Design the plate between a robot joint module and the stand below it. Measure from the module's axis and its rear face, z = 0. The module is 54 mm square. Each rear corner has a notch 7.8 mm square and 7.5 mm deep, with a 3.2 mm inner radius. Behind each notch is a 3.5 mm ear with a hole for M3 at ±22.5 both ways, and the M3 thread begins beyond the ear. A stub of at most Ø12, 7.2 mm long, stands out of the rear face. The stand offers a flat head, 54 × 32 mm, with M5 threads at ±16 along its length and ±9 across. The joint twists the plate with up to 60 N m and bends it with up to 70 N m. The plate goes on the stand first, and the module follows. Dry indoor use, 20 pieces a year.

Small M3 screws should not carry 60 N m in shear, so the torque goes through shape. Four lugs are left standing on the plate and fill the module's notches with 0.03 mm of play a side. Each takes 60 / (4 × 0.0247 m) = 607 N on a flat of about 4.6 × 7.5 mm, or 18 MPa, which 6061-T6 bears easily.

The module stands on the lugs' tops. The plate between them stays 0.3 mm clear of the module's rear face, so only four small faces have to be true. The M3 screws run up through the lugs from below. They take none of the twist, but they hold the module down against the bend. At worst this acts along a diagonal, where the screws are 63.6 mm apart, and pulls one of them with 70 / 0.0636 m = 1.1 kN. Tightened to 1.2 N m, each clamps with about 2 kN, so the module stays down on its lugs.

The M5 heads sink into counterbores from above, below the plate's top, with 4.5 mm of metal under them. A Ø13 hole clears the stub. The outline is the module's own 54 mm square, and the plate is 9.7 mm thick. It is milled from both sides and anodised black.

The part in CadQuery (millimetres):

```python
"""Foot plate. z = 0 is the module's rear face, and z points into the module. The module stands on four lugs, which fill its cover's notches and so take its torque."""

import cadquery as cq

CLEARANCE = {2: 2.3, 2.5: 2.8, 3: 3.4, 5: 5.5, 6: 6.6}
COUNTERBORE = {2: 4.1, 2.5: 4.8, 3: 6.4, 5: 9, 6: 11}
NOTCH_ROOM = 0.55  # round a screw's head in the rear cover's corner
CAP_HEAD = {2: 3.8, 2.5: 4.5, 3: 5.5, 5: 8.5, 6: 10}  # ISO 4762

SIDE = 54  # square case
CORNER = 22.5  # corner screws and side rows, from the axis
SCREW = 3  # thread of horn, corners and side rows
IDLER_BEARING = (10, 19, 5)  # bore, outside, width
SHOULDER = IDLER_BEARING[0] + 2  # of the rear stub; it is the pilot of a roll joint

CASE_EDGE = 1.5
CLAMP_GAP = 0.3  # left open between the plate and the module's rear face, so that the module stands on the lugs alone
COVER_H = 11
COVER_EAR = 3.5
CRADLE_PLAY = 0.06
FOOT_T, FOOT_SINK, FOOT_SCREWS = 10, 1.5, (16, 9)


def cover_notches(inset=0):
    """The room for the heads of the corner screws."""
    notch = SIDE / 2 - CORNER + CAP_HEAD[SCREW] / 2 + NOTCH_ROOM - inset
    return (
        cq.Workplane("XY", origin=(0, 0, -CLAMP_GAP))
        .rarray(SIDE, SIDE, 2, 2)
        .rect(2 * notch, 2 * notch)
        .extrude(COVER_H)
        .edges("|Z")
        .fillet(SCREW + 0.2)
    )


module_room = (
    cq.Workplane("XY", origin=(0, 0, -CLAMP_GAP))
    .rect(SIDE, SIDE)
    .extrude(COVER_H)
    .cut(cover_notches(CRADLE_PLAY / 2))
)

plate = (
    cq.Workplane("XY", origin=(0, 0, -FOOT_T))
    .rect(SIDE, SIDE)
    .extrude(FOOT_T + COVER_H - COVER_EAR)
    .edges("|Z")
    .chamfer(CASE_EDGE)
    .cut(module_room)
)
plate = plate.copyWorkplane(cq.Workplane("XY")).hole(SHOULDER + 1)
plate = (
    plate.copyWorkplane(cq.Workplane("XY"))
    .rarray(2 * FOOT_SCREWS[0], 2 * FOOT_SCREWS[1], 2, 2)
    .cboreHole(CLEARANCE[5], COUNTERBORE[5], 5.5)
)
plate = (
    plate.copyWorkplane(cq.Workplane(cq.Plane((0, 0, -FOOT_T), (1, 0, 0), (0, 0, -1))))
    .rarray(2 * CORNER, 2 * CORNER, 2, 2)
    .cboreHole(CLEARANCE[3], COUNTERBORE[3], FOOT_SINK)
)

result = plate
```
